A high-vacuum pump has a KF 16 outlet, but some users connect their backing pump by a 19.05 mm hose or quick coupling. An adapter is needed, 1,500 a year. Lengths run outward from its sealing face.

- Sealing side: KF 16 flange, 30 mm in diameter, against an O-ring on a centring ring; the ring's 17 mm spigot enters by 2 mm
- Clamp: bears on the back of the flange, from 3 mm at the 30 mm edge, sloping outward at 15° towards the tube; its slot is about 21 mm wide and its outer face lies at 7.1 mm
- Outer end: takes the hose, or a coupling that seals on the tube's surface
- Gas passage in the pump: 15 mm, which the adapter must not narrow
- Room: up to 53 mm from the sealing face
- Load: vacuum inside, room air at 0.1 MPa outside

One end of this adapter is set by the KF 16 standard and the other by the hose. The flange is 30 mm across with a 3 mm rim and a 15° back for the clamp. Its recess, 17.2 mm wide and 2.5 mm deep, takes the centring ring's spigot with 0.5 mm to spare in depth.

The tube is plain, because a quick coupling seals on a smooth surface and a barb would spoil it. A slight taper over the last 1.5 mm leads the hose or seal on. At 32 mm overall, about 25 mm of tube stands clear of the clamp for the hose to grip.

The bore is 16 mm, wider than the pump's 15 mm passage, which leaves a 1.5 mm wall, and 1 mm at the tapered tip. Air pressure stresses it by at most 0.1 x 9 / 1 = 0.9 MPa, so aluminium 6061-T6 is ample. Every surface is round about one axis, so the part is turned from bar and needs no milling.

The part in build123d (millimetres):

```python
"""Outlet stub. Adapts the DN 16 KF wall port to a 3/4 inch hose or quick coupling. The flange of a KF line goes under the clamp in its place."""

from math import radians, tan
from build123d import *

KF_R = 15
KF_RIM = 3
KF_RECESS = 8.6
KF_DEEP = 2.5
KF_SLOPE = tan(radians(15))
STUB_L = 32
STUB_R = 19.05 / 2
STUB_BORE = 8
STUB = [(KF_R, 0), (KF_R, KF_RIM), (STUB_R, KF_RIM + (KF_R - STUB_R) * KF_SLOPE), (STUB_R, STUB_L - 1.5), (STUB_R - 0.5, STUB_L)]


def outline(corners):
    """The face inside these corners."""
    with BuildSketch() as sketch:
        with BuildLine():
            Polyline([c[:2] for c in corners], close=True)
        make_face()
        for x, y, radius in (c for c in corners if len(c) == 3):
            fillet(sketch.vertices().sort_by_distance((x, y, 0))[0], radius)
    return sketch.face()


def section(outside, inside=0):
    """Half the section of a turned piece; inside is a profile or the radius of a plain bore."""
    if not isinstance(inside, list):
        inside = [(inside, outside[0][1]), (inside, outside[-1][1])]
    return Plane.XZ * outline([*outside, *inside[::-1]])


outside = STUB
inside = [(KF_RECESS, 0), (KF_RECESS, KF_DEEP), (STUB_BORE, KF_DEEP), (STUB_BORE, STUB_L)]

with BuildPart() as part:
    revolve(section(outside, inside))

result = part.part
```
